- Links a mower's hood to the body; one arm left, one right, with mirrored neighbours. The hood opens 55 degrees.
- Datum: hinge axis and the arm's middle plane.
- Bearing: two body ribs with a 5.4 mm space between them, outer faces 9.8 mm apart, with open-topped slots 4.64 mm wide. A console closes them from above.
- Hood bosses: seats 1.5 mm below the axis, 2.9 mm screws 43 and 55 mm ahead, 6 mm outboard of the middle plane.
- The console's front edge is fixed. Its corner is 27.5 mm from the axis, ahead and above, and the arm must pass it at every angle.
- The body's flange lies 30 mm below the axis, from 11 mm ahead backwards.
- Load: 15 N at the axis in any direction.
- Outdoors. 60,000 a year.

A straight arm would hit the console's edge as the hood rises. So the arm first dips, then follows an arc of 33 mm radius round the hinge axis. Its inner side stays 29 mm from the axis at every angle, just clear of the edge at 27.5 mm.

The section is 8 x 4.4 mm. 15 N sideways bends the arm most at the foot's edge, 37 mm from the axis, where it is only 7 mm high: 15 x 37 / 22.6 mm³ = 25 MPa, little for glass-filled nylon. The 4.4 mm pin is moulded on and drops into the open slots, so the hinge needs no separate axle.

The foot is 21 mm wide and has two screw holes on each side of the arm. Only the outboard pair is used, so one moulding serves left and right and saves a second tool.

The part in build123d (millimetres):

```python
"""Hinge arm. A gooseneck about the hinge axis, Z; X points to the mower's tail and Y up, and the foot lies ahead, toward -X."""

import math
from build123d import *

WALL = 3  # thickness of the foot
DRAFT = 0.8
SMALL_CLEAR_D = 3.2
HINGE_X, HINGE_Z, HINGE_Y, HINGE_PIN_D, HINGE_W, HINGE_T = -45, 273, 40, 4.4, 8, 4.4
HINGE_SWEEP_R, HINGE_SCREWS_X, HINGE_SCREW_Y, HINGE_FOOT_Z = 33, (-100, -88), 46, 271.5
SIDE_VIEW = Plane.XZ  # sketches in (x, z); its normal points to -Y
CUT = Mode.SUBTRACT


def slope(degrees):
    return math.tan(math.radians(degrees))


def polar(radius, degrees):
    return radius * math.cos(math.radians(degrees)), radius * math.sin(math.radians(degrees))


def oblong(x0, x1, y0, y1, radius=0):
    return [(x0, y0, radius), (x1, y0, radius), (x1, y1, radius), (x0, y1, radius)]


def outline(corners, grow=0.0):
    """A wire through corners (x, y, radius), with every side moved outward by grow."""
    if sum(a[0] * b[1] - a[1] * b[0] for a, b in zip(corners, [*corners[1:], corners[0]])) < 0:
        corners = corners[::-1]
    points, stops = [Vector(c[0], c[1]) for c in corners], []
    for k, point in enumerate(points):
        come, go = (point - points[k - 1]).normalized(), (points[(k + 1) % len(points)] - point).normalized()
        turn = math.atan2(come.cross(go).Z, come.dot(go))
        out = Vector(come.Y + go.Y, -come.X - go.X).normalized()
        point += out * (grow / math.cos(turn / 2))
        if corners[k][2] and abs(turn) > 1e-3:
            radius = max(corners[k][2] + (grow if turn > 0 else -grow), 0.4)
            reach, sag = radius * abs(math.tan(turn / 2)), math.copysign(radius / math.cos(turn / 2) - radius, turn)
            stops.append((point - come * reach, point - out * sag, point + go * reach))
        else:
            stops.append((point,))
    arcs = [Edge.make_three_point_arc(*stop) if len(stop) == 3 else None for stop in stops]
    lines = [Edge.make_line(a[-1], b[0]) for a, b in zip(stops, [*stops[1:], stops[0]])]
    return Wire([edge for pair in zip(arcs, lines) for edge in pair if edge])


def prism(corners, start, end, draft=0.0, grow=0.0, on=Plane.XY):
    """An outline drawn from start to end along the plane's normal; draft narrows it toward the end."""
    first = on.offset(start) * outline(corners, grow)
    if not draft:
        return Solid.extrude(Face(first), on.z_dir * (end - start))
    return Solid.make_loft([first, on.offset(end) * outline(corners, grow - abs(end - start) * slope(draft))], ruled=True)


def peg(place, d, start, end, draft=DRAFT, on=Plane.XY):
    """A round pin, d across at start; draft narrows it toward the end."""
    foot = Plane(on.from_local_coords((place[0], place[1], start)), on.x_dir, on.z_dir * math.copysign(1, end - start))
    length = abs(end - start)
    return Solid.make_cone(d / 2, d / 2 - length * slope(draft), length, foot) if draft else Solid.make_cylinder(d / 2, length, foot)


def pad(corners, start, end, mode=Mode.ADD, draft=DRAFT, grow=0.0, on=Plane.XY):
    add(prism(corners, start, end, draft, grow, on), mode=mode)


def holes(places, d, mouth, floor, draft=0.0, on=Plane.XY):
    add([peg(place, d, mouth, floor, draft, on) for place in places], mode=CUT)


r, foot, sole = HINGE_SWEEP_R, HINGE_SCREWS_X[0] - HINGE_X - 5, HINGE_FOOT_Z - HINGE_Z
with BuildPart() as arm:
    with BuildSketch(Plane.XY.offset(-HINGE_T / 2)):
        with BuildLine():
            CenterArc((0, 0), r, 186, 46)
            Line(polar(r, 232), (0, 0))
        trace(line_width=HINGE_W)
        with Locations(polar(r, 232)):
            Circle(HINGE_W / 2)
        Circle(4.5)
        with Locations((foot, sole)):
            Rectangle(HINGE_W / 2 - r - foot, 7, align=(Align.MIN, Align.MAX))
    extrude(amount=HINGE_T)
    Cylinder(HINGE_PIN_D / 2, HINGE_T + 6.4)
    reach = HINGE_SCREW_Y - HINGE_Y + 4.5
    for end in (-reach, reach):
        pad(oblong(foot, -r - 4, sole - WALL, sole), 0, end, draft=0.55, grow=0.06)
    holes([(x - HINGE_X, side * (HINGE_SCREW_Y - HINGE_Y)) for x in HINGE_SCREWS_X for side in (-1, 1)], SMALL_CLEAR_D, -sole - 1, -sole + 4, on=SIDE_VIEW)

result = arm.part
```
